A filling lance, a 42.4 mm stainless pipe, hangs upright in front of a sliding plate. Please design the bracket that carries it; two are used, 100 mm apart in height.

Datum is the lance's axis.
- The plate's face lies 74 mm behind it. Screws M6 come through the plate from behind, 14 mm to each side of the middle.
- A separate cap closes over the front of the lance. It pulls on with two M6 screws, 30 mm to each side.

Lance, valve and hose weigh about 12.5 kg, and the valve and hose hang to one side. Each bracket therefore gets about 60 N downward and 190 N sideways. The lance is set plumb and to height at assembly, and it comes out from the front for cleaning. Splashes are normal. Yearly need: 50.

The bracket bridges 74 mm and must resist mainly a sideways push, so I make it wide and thin: 88 mm wide, 15 mm thick. It is milled from a 6061-T6 block and anodised against splashes.

The front has half a bore for the 42.4 mm pipe. The face stops 0.5 mm behind the pipe's axis, so the cap closes on the pipe before the two parts meet.

The sideways push makes 190 x 74 = 14 N m at the plate. Tilting about the foot's edge, the far screw is 58 mm away and takes about 240 N from this push.

All four threads are M6, 14 mm deep, which is over twice their diameter and suits aluminium. They are tapped from both ends in a jig, 60 mm apart in front and 28 behind. In the 15 mm thickness each keeps 4.5 mm of metal on either side.

CAD program (FreeCAD, mm):

```python
"""Lance saddle."""

import FreeCAD as App
import Part
from FreeCAD import Vector


def both(size, about=0):
    return (about - size / 2, about + size / 2)


CLAMP_T, CLAMP_GAP = 15, 0.5
LANCE_D = 42.4
LANCE_OUT = 74
SADDLE_W = 88
SADDLE_PITCH = 28
SADDLE_TAP = 14
CLAMP_PITCH = 60
FRONT = Vector(0, -1, 0)
BACK = Vector(0, 1, 0)


def blind_thread(shape, d, pitch, depth, places, face):
    """Tapped holes that run inwards from each place on a face, drilled three pitches deeper."""
    inwards = face * -1
    for place in places:
        shape = shape.cut(Part.makeCylinder(d / 2, depth, place, inwards))
        shape = shape.cut(Part.makeCylinder((d - pitch) / 2, depth + 3 * pitch, place, inwards))
    return shape


saddle = Part.makeBox(SADDLE_W, LANCE_OUT - CLAMP_GAP, CLAMP_T, Vector(-SADDLE_W / 2, CLAMP_GAP, 0))
saddle = saddle.cut(Part.makeCylinder(LANCE_D / 2, CLAMP_T + 2, Vector(0, 0, -1)))
saddle = blind_thread(saddle, 6, 1, SADDLE_TAP, [Vector(x, CLAMP_GAP, CLAMP_T / 2) for x in both(CLAMP_PITCH)], FRONT)
saddle = blind_thread(saddle, 6, 1, SADDLE_TAP, [Vector(x, LANCE_OUT, CLAMP_T / 2) for x in both(SADDLE_PITCH)], BACK)

result = saddle.removeSplitter()
Part.show(result)
```
